Datum: the floor under the middle of the robot.
- Job: encloses the front of a floor-cleaning robot's base, and takes knocks at up to 1 m/s.
- Chassis: flat 3 mm plate, underside 172 high. Screws from below at 228 each side, 220 ahead, and 112 each side, 250 ahead. Screws from above at 232.5 each side, 124 ahead and 18 behind.
- Service openings on both sides: from 235 ahead to 35 behind, up to 110 high.
- Camera: 90 x 25 mm face, centred, 273 ahead and 180 high; outer lenses 24 and 22 from its middle.
- A laser scanner looks out just above: nothing higher than 200.
- The floor liner of the scanner's slot lies on this part, its underside at 199. Its two bosses, up to 9.1 across, pass down through this part to the chassis at 115 each side, 212 ahead.
- From 152 ahead rearward, body shells come down to 157.
- An impact sensor strip, 360 x 12, is bonded inside the front.
- The robot crosses 10 mm steps. Wet floors, detergent.
- 1,000 a year.

A shape this large, with an opening on each side and screws from two directions, suits one moulding at 1,000 a year. PC-ABS takes the knocks. The wall is 3 mm and the sides have 1 degree of draft, as the piece is drawn upward.

The lower edge is 30 mm above the floor, clear of a 10 mm step. The front is closed on top at 199, under the scanner's view. Four bosses hang from that roof to the chassis. Further back the top drops to 156 for the body shells, leaving a rail 46 high over each service opening. Tabs 30 mm wide on the rails carry the other four bosses, which rise 16 mm to the chassis from below. All bosses are cored for 4.2 mm thread-forming screws and lie along the draw.

The camera looks out of a recess in the front through a 76 x 13 mm window, the one feature that needs a slide. The front corners have a 60 mm radius, so that the robot glances off furniture.

The part in FreeCAD (millimetres):

```python
"""Front skirt."""

import math
import FreeCAD as App
import Part
from FreeCAD import Vector

WALL, SEAM, DRAFT = 3, 0.8, 1
BASE_HALF, BASE_FRONT, BASE_REAR = 248, -298, 297
BASE_FRONT_R, BASE_REAR_R = 60, 40
HEM, CREASE, BASE_TOP, SILL = 30, 163, 199, 156  # heights of the lower edge, the bevel, the front top and the sides' top
NOSE_BEVEL = 8
HATCH_FRONT, HATCH_REAR, HATCH_TOP, HATCH_R = -235, 35, 110, 14
NOTCH_FLOOR, NOTCH_HALF, NOTCH_CREASE = 170, (60, 76), 189  # half width at its floor and at the top
NOTCH_BACK = (-285, -277.5, -277)  # at the floor, at the crease and above the top
LOW_WINDOW, LOW_CAMERA_Z, LOW_CAMERA_Y = (76, 13), 180, -273
SILL_TAB = 30
SLOT_BACK = -152
SLOT_R = 12
CHASSIS_T = 3
UNDER = 172
FLOOR = UNDER + CHASSIS_T
BOSS_D, PILOT, BOSS_DRAFT = 8.6, 3.35, 0.6  # for 4.2 mm thread-forming screws
X, Y, Z = Vector(1, 0, 0), Vector(0, 1, 0), Vector(0, 0, 1)


def tan(degrees):
    return math.tan(math.radians(degrees))


def pair(x, y, z, out=Z):
    """A place on the left and its twin on the right, each with the direction out of the work."""
    return [(Vector(x, y, z), out), (Vector(-x, y, z), Vector(-out.x, out.y, out.z))]


def base_x(z, inset=0):
    return BASE_HALF - (z - HEM) * tan(DRAFT) - inset


SIDES = (1, -1)
NOSE_SCREWS = pair(228, -220, UNDER, -Z) + pair(112, -250, UNDER, -Z)
WING_SCREWS = pair(232.5, -124, FLOOR) + pair(232.5, 18, FLOOR)
LINER_SCREWS = pair(115, -212, UNDER, -Z)


def lay(axis, level, u, v):
    """A point of a sketch across an axis: (y, z) across X, (x, y) across Z."""
    return Vector(*{"X": (level, u, v), "Z": (u, v, level)}[axis])


def rounded_wire(corners):
    """A closed outline through (point, radius) corners."""
    spans = []
    for (a, _), (b, r), (c, _) in zip(corners[-1:] + corners, corners, corners[1:] + corners[:1]):
        if not r:
            spans.append((b, None, b))
            continue
        u, v = (a - b).normalize(), (c - b).normalize()
        half = u.getAngle(v) / 2
        spans.append((b + u * (r / math.tan(half)), b + (u + v).normalize() * (r / math.sin(half) - r), b + v * (r / math.tan(half))))
    edges = []
    for (start, middle, end), following in zip(spans, spans[1:] + spans[:1]):
        if middle is not None:
            edges.append(Part.Arc(start, middle, end).toShape())
        if (following[0] - end).Length > 1e-6:
            edges.append(Part.LineSegment(end, following[0]).toShape())
    return Part.Wire(edges)


def outline(axis, level, points):
    """A wire through (u, v) or (u, v, corner radius)."""
    return rounded_wire([(lay(axis, level, *p[:2]), p[2] if len(p) > 2 else 0) for p in points])


def rectangle(axis, level, u0, u1, v0, v1):
    return outline(axis, level, [(u0, v0), (u1, v0), (u1, v1), (u0, v1)])


def mirrored(points):
    """The whole outline from its right half."""
    return list(points) + [(-p[0], *p[1:]) for p in points[::-1]]


def drill(shape, points, d, depth=8):
    return shape.cut([Part.makeCylinder(d / 2, depth, p, -Z) for p in points])


def bosses(shape, places, grip, length, d=BOSS_D, pilot=PILOT):
    """Cored bosses that start grip beyond each screw's head and run on for length to the inside of the wall."""
    posts, cores = [], []
    for p, out in places:
        tip = p - out * grip
        posts.append(Part.makeCone(d / 2, d / 2 + (length + 1.2) * tan(BOSS_DRAFT), length + 1.2, tip, -out))
        cores.append(Part.makeCone(pilot / 2, pilot / 2 - length * tan(BOSS_DRAFT), length - 0.2, tip, -out))
    return shape.fuse(posts).cut(cores)


def plan(z, half, front, rear, front_r, rear_r):
    return outline("Z", z, mirrored([(half, front, front_r), (half, rear, rear_r)]))


def zone(points, x0=-300, x1=300):
    """What lies within a side view's outline."""
    return Part.Face(outline("X", x0, points)).extrude(X * (x1 - x0))


def box(x0, x1, y0, y1, z0, z1):
    return Part.makeBox(x1 - x0, y1 - y0, z1 - z0, Vector(x0, y0, z0))


def ruled(*sections):
    return Part.makeLoft(list(sections), True, True)


def base_plan(z, inset, nose=0):
    d = (z - HEM) * tan(DRAFT) + inset
    return plan(z, BASE_HALF - d, BASE_FRONT + d + nose, BASE_REAR - d, BASE_FRONT_R - d, BASE_REAR_R - d)


def nose_form(inset):
    """The front of the base, with its bevel and the notch for the low camera."""
    form = ruled(
        base_plan(HEM - 50, inset),
        base_plan(CREASE - inset / 8, inset),
        base_plan(BASE_TOP - inset, inset, nose=NOSE_BEVEL * (1 - inset / (BASE_TOP - CREASE))),
    )
    sections = []
    for z, back in zip((NOTCH_FLOOR - inset, NOTCH_CREASE - inset / 5, BASE_TOP + 5), NOTCH_BACK):
        half = NOTCH_HALF[0] + (NOTCH_HALF[1] - NOTCH_HALF[0]) * (z - NOTCH_FLOOR) / (BASE_TOP - NOTCH_FLOOR) + 1.15 * inset
        sections.append(outline("Z", z, mirrored([(half + 8, BASE_FRONT - 12), (half - 4, back + inset, 3 + inset)])))
    return form.cut(ruled(*sections))


def hatch_outline():
    return [(HATCH_FRONT - (HATCH_TOP + 60) * tan(BOSS_DRAFT), -60), (HATCH_REAR + 60, -60), (HATCH_REAR + 60, HATCH_TOP), (HATCH_FRONT, HATCH_TOP, HATCH_R)]


def slot_outline():
    """All that lies behind the slot and above the sill, where the side shells come down."""
    return [(SLOT_BACK, SILL, SLOT_R), (400, SILL), (400, 900), (SLOT_BACK, 900)]


def sill_tabs(shape, places):
    """Tabs under the sill, each with a boss that rises to the chassis."""
    tabs = []
    for p, _ in places:
        ends = sorted(math.copysign(x, p.x) for x in (abs(p.x) - 5, base_x(SILL, 1.5)))
        tabs.append(box(*ends, p.y - SILL_TAB / 2, p.y + SILL_TAB / 2, SILL - WALL, SILL))
    return bosses(shape.fuse(tabs), places, CHASSIS_T, UNDER - SILL)


def slot_overall(center, width, height):
    """A face across Y with round ends, width long in all."""
    r = height / 2
    h = width / 2 - r
    a, b = center + Vector(-h, 0, -r), center + Vector(h, 0, -r)
    c, d = center + Vector(h, 0, r), center + Vector(-h, 0, r)
    return Part.Face(Part.Wire([
        Part.LineSegment(a, b).toShape(),
        Part.Arc(b, center + X * (h + r), c).toShape(),
        Part.LineSegment(c, d).toShape(),
        Part.Arc(d, center - X * (h + r), a).toShape(),
    ]))


def make_front_skirt():
    skirt = nose_form(0).cut(nose_form(WALL))
    skirt = skirt.common(box(-300, 300, -400, HATCH_REAR, HEM, 300))
    skirt = skirt.cut(zone(slot_outline())).cut(zone(hatch_outline()))
    for s in SIDES:  # the slot's rear edge runs on as a groove to the hatch
        skirt = skirt.cut(ruled(*(
            rectangle("Z", z, *sorted((s * base_x(z, SEAM), s * BASE_HALF)), SLOT_BACK + back, SLOT_BACK + SEAM - back)
            for z, back in ((HATCH_TOP - 1, 0.1), (SILL + SLOT_R, -0.5))
        )))
    skirt = sill_tabs(skirt, WING_SCREWS)
    skirt = bosses(skirt, NOSE_SCREWS, CHASSIS_T, BASE_TOP - WALL - FLOOR)
    skirt = drill(skirt, [Vector(p.x, p.y, BASE_TOP) for p, _ in LINER_SCREWS], BOSS_D + 1.5)
    window = slot_overall(Vector(0, LOW_CAMERA_Y + 3, LOW_CAMERA_Z - 2), *LOW_WINDOW)
    skirt = skirt.cut(window.extrude(Y * -16))
    return skirt.removeSplitter()


result = make_front_skirt()
Part.show(result)
```
